This part carries one wheel of a 100 kg outdoor robot and drives it from a gearbox. Distances run outwards from the gearbox's mounting face.

- Gearbox shaft: 14 mm, ends at 33 mm. Its 5 mm wide key lies from 9 to 31 mm, with its top 9 mm from the axis.
- Two 25 × 47 × 12 bearings, at 12 to 24 and 42 to 54 mm, with a loose spacer between their inner rings. The part must hold the rings endwise.
- A thin seal sleeve, 29.36 mm bore, pressed on from 56 to 67 mm. The fixed hub ends at 66 mm.
- Wheel disc: inner face at 75 mm, 4 mm thick, 30 mm bore, four M8 bolts on a 70 mm circle.
- The gearbox's four M5 cap screws, also on 70 mm but turned 45 degrees, go in from outside with this part in place.

Torque is 26 N m, 43 N m at peak. The tyre, centred at 77 mm with 165 mm radius, brings 250 N upwards and 200 N sideways. We build 240 a year.

Bearings, sleeve, wheel and gearbox shaft share one axis, so the axle is turned from C45, then drilled, broached and zinc-plated, with its fits masked.

The 25 mm seat runs to a shoulder at 54 mm. A circlip groove at 10.7 to 12 mm holds the inner rings and spacer against it. A 29.4 mm seat takes the seal sleeve. The 90 mm flange starts at 67 mm, 1 mm clear of the hub, and is 8 mm thick for full M8 threads. A 29.9 mm spigot centres the wheel. Four 10 mm holes let the M5 screws and their key through.

The 14 mm bore opens to 20 mm at 36 mm, so the keyway's broach runs out freely. Bending is worst at the outer bearing: 250 N × 29 mm + 200 N × 165 mm = 40 N m. The 25/20 mm section sees 44 MPa. At 43 N m the key's flank carries 6.1 kN on about 44 mm², 140 MPa, which C45 bears.

The part in CadQuery (millimetres):

```python
"""Stub axle."""

import math
import cadquery as cq

LEAD_IN = 0.5  # chamfer at shaft ends and bore mouths
SHAFT_GRIP = 0.01


def sin(a): return math.sin(math.radians(a))


def cos(a): return math.cos(math.radians(a))


def polar(r, a): return r * cos(a), r * sin(a)


def ring_of(d, n, first=0): return [polar(d / 2, first + 360 * k / n) for k in range(n)]


HUB_SEAL = (30, 47, 7)
TRACK_WALL = 0.3
REDUCER_BOLTS = ring_of(70, 4, 45)
REDUCER_SHAFT = 14
REDUCER_KEY = (5, 9.3)
WHEEL_AT = 77
WHEEL_BOLTS = ring_of(70, 4)
DRIVER_HOLE = 10
AXLE_OUT, AXLE_IN = (7, [(25 + SHAFT_GRIP, 54), (HUB_SEAL[0] - 2 * TRACK_WALL, 67), (90, 75), (29.9, 81)]), (7, [(REDUCER_SHAFT, 36), (20, 81)])
AXLE_GROOVE = (23.9, 10.7, 12)  # DIN 471 25


def disc(d, z0, z1, at=((0, 0),)):
    return cq.Workplane("XY", origin=(0, 0, z0)).pushPoints(at).circle(d / 2).extrude(z1 - z0)


def block(x0, x1, y0, y1, z0, z1):
    return cq.Workplane("XY", origin=(x0, y0, z0)).box(x1 - x0, y1 - y0, z1 - z0, centered=False)


def contour(profile, inside=False):
    """(radius, z) along a stepped profile (first z, [(diameter, last z), ...]), with its outer corners chamfered."""
    z, steps = profile
    way, points = (-1 if inside else 1), []
    for k, (d, end) in enumerate(steps):
        drops = [way * (d - steps[j][0]) / 2 if 0 <= j < len(steps) else math.inf for j in (k - 1, k + 1)]
        first, last = (min(LEAD_IN, (end - z) / 4) if drop >= 2 * LEAD_IN else 0 for drop in drops)
        points += [(d / 2 - way * first, z), (d / 2, z + first)] if first else [(d / 2, z)]
        points += [(d / 2, end - last), (d / 2 - way * last, end)] if last else [(d / 2, end)]
        z = end
    return points


def turned(outside, inside):
    points = contour(outside) + contour(inside, True)[::-1]
    return cq.Workplane("XZ").polyline(points).close().revolve(360, (0, 0, 0), (0, 1, 0))


def groove(d, z0, z1):
    return cq.Workplane("XY", origin=(0, 0, z0)).circle(d).circle(d / 2).extrude(z1 - z0)


axle = (
    turned(AXLE_OUT, AXLE_IN)
    .cut(groove(*AXLE_GROOVE))
    .cut(block(0, REDUCER_KEY[1], -REDUCER_KEY[0] / 2, REDUCER_KEY[0] / 2, 0, 40))  # DIN 6885 keyway
    .cut(disc(8, 60, WHEEL_AT, WHEEL_BOLTS))
    .cut(disc(DRIVER_HOLE, 60, WHEEL_AT, REDUCER_BOLTS))  # the key reaches the reducer's screws through these
)

result = axle
```
